Inside a robot wrist, two thin four-point ball bearings (80 x 96 x 8 mm) carry one shaft of 80.02 mm, and their outer rings rest on both sides of a shoulder 6 mm wide with a 90.5 mm bore. Something has to keep the inner rings apart by the same distance, while a gear pressed on from one end holds the stack together. Each inner ring's face reaches from the shaft to 85.6 mm diameter. At peak torque the gear teeth press on the stack with about 2 kN; it all runs in grease, and 600 sets are built a year.

If the distance between the inner rings is too short, the press and the tooth force load the balls; if it is too long, it forces the inner rings apart and loads the balls the other way. So the length is what matters. I make a plain steel ring and grind both ends until it matches the measured 6 mm shoulder.

The bore is 80.2 mm, which slides freely over the 80.02 mm shaft. The outside is 85.5 mm, so the ring covers the faces of the inner rings and stays 2.5 mm clear of the shoulder that turns round it. Small 0.3 mm chamfers keep burrs off the bearing faces.

About 530 mm2 of each end bears, so 2 kN gives only 4 MPa. C45 needs no hardening for that. The ring is turned from tube, slightly long, and then ground.

CAD program (FreeCAD, mm):

```python
"""Link spacer."""

import FreeCAD as App
import Part
from FreeCAD import Vector

INNER_BEARING = (80, 96, 8)
LINK_SEATS = (47, 61)


def shoulders(bearing):
    """Diameters of the shoulders that bear on a slim bearing's inner and outer ring."""
    return bearing[0] + 5.5, bearing[1] - 5.5


def ring(bore, outside, length, edge=0.3):
    body = Part.makeCylinder(outside / 2, length).cut(Part.makeCylinder(bore / 2, length))
    rims = [e for e in body.Edges if isinstance(e.Curve, Part.Circle)]
    return body.makeChamfer(edge, rims)


def spacer(bearing, near, far):
    """Lies on the shaft between the inner rings of two bearings, whose near faces are at near and far, so that the press bears through steel and not through the balls."""
    return ring(bearing[0] + 0.2, shoulders(bearing)[0], far - near - bearing[2])


result = spacer(INNER_BEARING, *LINK_SEATS)
Part.show(result)
```
